Hobbyists who turn an HO gondola over expect to see its brake cylinder, two levers and the rods between them; nothing moves, and 20,000 sets a year are fixed with plastic cement to a black polystyrene underframe. Taking the underframe's flat lower face and the car's middle as datum, with x across and y along, there are six holes of 1.15 mm, 1 mm deep, at (−5.5, ±15.75), (−5.5, ±21.75), (7, −7.55) and (7, −4.95). Two ribs 5 mm apart run along the car's centreline, 1.1 mm down from that face; outside them, cross ribs 0.8 mm wide stand up to 1.1 mm down every 12.5 mm along the car, starting at the middle, and nothing may hang more than 4.5 mm below the face, to clear track fittings.

Separate rods would be fiddly to cement, so cylinder, levers and rods are one black polystyrene moulding with all their axes in one plane, 2.0 mm below the face. Two mould plates part through that plane.

The rods are 1.0 mm in diameter. The centre rod runs midway between the two long ribs and at least 0.25 mm below their edges, the cylinder's push rod passes at least 0.4 mm under a cross rib, and the levers pass 0.3 mm under the long ribs. The cylinder, 3.4 mm in diameter, is too fat to pass a rib, so it sits between two of them. It hangs 3.7 mm below the face.

Six posts rise to the face and end in 1.0 mm pegs that enter 0.9 mm. They stand along the pull, and the 0.15 mm of play in the holes takes up shrinkage and cement. Four of them are at the levers, so the ends of the long thin rod are held.

The model, in CadQuery:

```python
"""Brake cylinder. x and y run from the car's middle; z = 0 is the plane of the axes, 2.0 mm below the underframe's lower face, and z points up to that face."""

import cadquery as cq

SIDES = (-1, 1)
FLOOR_Z = 15
POST_PITCH = 12.5
WEIGHT_T = 1.9
NIP_H = 0.3
WEIGHT_Z = FLOOR_Z - NIP_H - 2 * WEIGHT_T
DECK_T = 1
WELL_Z = WEIGHT_Z - DECK_T
GEAR_Z, PEG_D, ROD_D, LEVER_Y, HANGER_X, HANGER_L = 7.9, 1, 1, 18.75, -5.5, 6
CYLINDER_AT = (7, -POST_PITCH / 2)
CYLINDER_D = 3.4
CYLINDER_RIM_Y = -2.3
CYLINDER_PEGS = [(HANGER_X, s * LEVER_Y + t * HANGER_L / 2) for s in SIDES for t in SIDES] + [(CYLINDER_AT[0], CYLINDER_AT[1] + s * 1.3) for s in SIDES]


def peg():
    """A post from the level of the brake gear up to the underframe, with the pin that is cemented there."""
    return (
        cq.Workplane("XY")
        .circle(0.8)
        .extrude(WELL_Z - GEAR_Z)
        .union(cq.Workplane("XY").circle(PEG_D / 2).extrude(WELL_Z - GEAR_Z + DECK_T - 0.1))
    )


post, (x, y) = peg(), CYLINDER_AT
r, a, b = CYLINDER_D / 2, CYLINDER_RIM_Y - 0.3, CYLINDER_RIM_Y + 0.3
gear = (
    cq.Workplane("XY", origin=(x, y, 0))
    .polyline([(0, a - 2), (0.6, a - 2), (r - 0.3, a), (r, a), (r, b), (r - 0.2, b), (r - 0.2, 2.4), (1, 2.8), (0, 2.8)])
    .close()
    .revolve(360, (0, 0, 0), (0, 1, 0))
)

# levers and their hangers
levers = cq.Workplane("XY").pushPoints([(0.3, s * LEVER_Y) for s in SIDES]).slot2D(15, 1.4).extrude(0.6, both=True)
hangers = (
    cq.Workplane("XY")
    .pushPoints([(HANGER_X, s * LEVER_Y) for s in SIDES])
    .slot2D(HANGER_L + 1.6, 1.6, 90)
    .extrude(0.6, both=True)
)
gear = gear.union(levers.union(hangers))

# centre rod, slack adjuster and push rod
centre_rod = cq.Workplane("XZ").circle(ROD_D / 2).extrude(LEVER_Y, both=True)
adjuster = cq.Workplane("XZ", origin=(0, -LEVER_Y / 2, 0)).circle(0.65).extrude(5, both=True)
push_rod = cq.Workplane("XZ", origin=(x, y, 0)).circle(ROD_D / 2).extrude(LEVER_Y + y)
gear = gear.union(centre_rod).union(adjuster).union(push_rod)

for px, py in CYLINDER_PEGS:
    gear = gear.union(post.translate((px, py, 0)))

result = gear
```
